Where two padded bumper boards meet at a robot's corner, the padding has a hole that must be filled. On each board lie two foam rods, 63.5 mm across, one above the other, and they end level with the boards' outer corner. A cloth cover is drawn round that corner at a 63.5 mm radius; it is 127 mm high, and its upper and lower edges are rounded to 31.75 mm. The filling must soften a corner hit by a 67 kg robot at 4.5 m/s without pushing the cloth out of shape. There are four such corners a year.

The space is a quarter round, but a straight-cut block fills it well enough under cloth. I take a 52 mm square and cut off its outer corner from (52, 22) to (22, 52), measured from the boards' corner. The farthest points are then √(52² + 22²) = 56.5 mm out.

The height is 100 mm. There, 50 mm from the middle, the cloth's rounded edge has drawn in to a radius of about 57.7 mm, so the block just fits and doesn't show through.

Soft foam matches the rods beside it, so the corner yields like the rest of the bumper. Five straight sides can be sawn from a block without a form. The two inner faces lie against the ends of the rods, where the block is stuck or taped before the cloth goes on.

CAD program (build123d, mm):

```python
"""Corner foam."""

from build123d import *

def rounded(points, radius=0):
    """A polygon's face; a third number gives that corner its own radius."""
    area = sum(a[0] * b[1] - b[0] * a[1] for a, b in zip(points, points[1:] + points[:1]))
    face = Face(Wire.make_polygon([p[:2] for p in (points if area > 0 else points[::-1])]))
    for p in points:
        if r := p[2] if len(p) > 2 else radius:
            face = face.fillet_2d(r, [face.vertices().sort_by_distance((*p[:2], 0))[0]])
    return face


CORNER_FOAM = [(0, 0), (52, 0), (52, 22), (22, 52), (0, 52)]

with BuildPart() as foam:
    extrude(rounded(CORNER_FOAM), 50, both=True)

result = foam.part
```
